A landing leg of a spraying drone that is also the hinge post of a folding spray boom. From its lower end: a foot clamp covers 0 to 23 mm with an M3 set screw at 16, a hose manifold is clamped on one of the two legs at 77.5 to 99.5, a stop collar has its set screw at 105 on the same side, the boom's root turns at 110 to 132 and may rise no more than 0.5 mm, the strut's fork turns at 273.8 to 283.8 and must not slide down, and the hub's clamp covers 284.1 up to a plate at 306.1 mm. All bores are 16 mm; a sliding landing puts 60 N across the foot from any side, with both ends held, in mud and spray, and 120 are needed a year.

The two turning pieces need a smooth round post, so this is drawn 6061 tube, 15.9 x 1.5 mm, sawn to 306.1 mm, drilled in a jig and anodised.

Set screws alone could slip on a smooth tube, so 3.1 mm holes in one wall at 16 and 105 mm let them enter; they fix the leg's height and the way the collar faces. Two 3 mm cross holes take spring pins. The one at 134 mm leaves the root its 0.5 mm, and the one at 272.3 mm carries the fork.

The upper pin hole is the weak section. It lies 119 mm from the middle of the free length, where the moment is nil: when the push is in line with the hole, 60 N x 119 mm on about 164 mm³ of net section is about 43 MPa, before the local rise at the hole's edge.

The part in CadQuery (millimetres):

```python
"""Boom leg, lying along x with its lower end at x = 0. HUB_LOW and the names ending in _Z are heights above the floor."""

import cadquery as cq

INCH = 25.4
LEG_D, LEG_WALL = 5 / 8 * INCH, 1.5
KEY_HOLE = 3.1
ARM_Z = 346
PLATE, HUB_GAP = 1.9, 32
HUB_LOW = ARM_Z - HUB_GAP / 2 - PLATE
SKID_Z = 11
SOCKET_H = 22
TEE_FLOOR = 11
TEE_SCREW = 27
LEG_Z = SKID_Z + TEE_FLOOR
BOOM_Z = 143
ROOT_H = 22
COLLAR_H = 10
ANCHOR_H = 10
ANCHOR_Z = HUB_LOW - SOCKET_H - ANCHOR_H / 2 - 0.3
REST_PIN_D = 3
ROOT_PLAY = 0.5
REST_PIN_Z = (ANCHOR_Z - (ANCHOR_H + REST_PIN_D) / 2, BOOM_Z + (ROOT_H + REST_PIN_D) / 2 + ROOT_PLAY)
COLLAR_Z = BOOM_Z - ROOT_H / 2 - COLLAR_H
LEG_KEYS = (TEE_SCREW - TEE_FLOOR, COLLAR_Z + COLLAR_H / 2 - LEG_Z)  # for the set screws of the foot clamp (TEE) and the stop collar
d = LEG_D
wall = LEG_WALL
length = HUB_LOW - LEG_Z
holes = [z - LEG_Z for z in REST_PIN_Z]
hole_d = REST_PIN_D
keys = LEG_KEYS

piece = cq.Workplane("YZ").circle(d / 2).circle(d / 2 - wall).extrude(length)
piece = piece.cut(
    cq.Workplane("XZ").pushPoints([(x, 0) for x in holes]).circle(hole_d / 2).extrude(d, both=True)
)
piece = piece.cut(
    cq.Workplane("XZ").pushPoints([(x, 0) for x in keys]).circle(KEY_HOLE / 2).extrude(-d)
)

result = piece
```
